Between the heated head of a bench hot plate and its electronics housing is an open air gap of 35 mm. We need a shield halfway up it, to keep radiant heat from the head off the housing, whose surface may reach 55 °C at most. Air must still pass above and below the shield.

All positions count from the plate's vertical axis. The head's underside is 270 mm square. Four M5 studs cross the gap at x ±78, y ±105, inside posts 17 mm long: 12 mm wide posts below the shield and 20 mm wide ones above. A silicone lead sleeve of 16 mm passes down the axis and must not be chafed.

Four hexagon screws at x ±65, y ±65 hang 5.4 mm below the head. For service a 7 mm spanner reaches them from the side, above the shield. Stay within a 300 mm square. We make 300 a year.

A sheet between two faces takes up heat from the upper one and passes only part of it on; between faces of equal emissivity it halves the radiation. It needs no thickness for that, so 1 mm stainless 304 is enough. It is laser cut, bent and passivated, and stays bare.

The posts take 17 + 17 of the 35 mm, and the sheet is the remaining 1 mm. They clamp it at four 5.5 mm holes. It is 270 mm deep and about as wide, so it covers the whole underside of the head.

The side edges rise by 5 mm at 45°. They stiffen the sheet where it reaches 57 mm past the posts' centres. They go no higher, because the spanner comes in over them: 12 mm stays open there. Their corners are rounded to R2 for the hand that holds it.

The middle hole is 20 mm, 2 mm clear of the sleeve all round.

CAD program (build123d, mm):

```python
"""Heat shield."""

from build123d import *

THIN = 1
POSTS = (156, 210)
SHIELD_EDGE = 5
SLEEVE_D = 16
HEAD = 270
CLEAR = {3: 3.4, 4: 4.5, 5: 5.5}


def grid(x_pitch, y_pitch, across=2, along=2):
    return [(p.position.X, p.position.Y) for p in GridLocations(x_pitch, y_pitch, across, along).local_locations]


POST_AT = grid(*POSTS)


def bent(middle_line, t, width, plane=Plane.XZ):
    """A strip bent at a radius of t."""
    with BuildPart(mode=Mode.PRIVATE) as strip:
        with BuildSketch(plane):
            with BuildLine():
                FilletPolyline(*middle_line, radius=1.5 * t)
            trace(line_width=t)
        extrude(amount=width / 2, both=True)
    return strip.part


def mirrored(half):
    return [(-x, y) for x, y in reversed(half)] + half


with BuildPart() as shield:
    add(bent(mirrored([(HEAD / 2 - SHIELD_EDGE, THIN / 2), (HEAD / 2, THIN / 2 + SHIELD_EDGE)]), THIN, HEAD))
    fillet(shield.edges().filter_by(lambda e: abs(e.length - THIN) < 0.01).group_by(Axis.Z)[-1], 2)
    Hole(SLEEVE_D / 2 + 2)
    with Locations(POST_AT):
        Hole(CLEAR[5] / 2)

result = shield.part
```
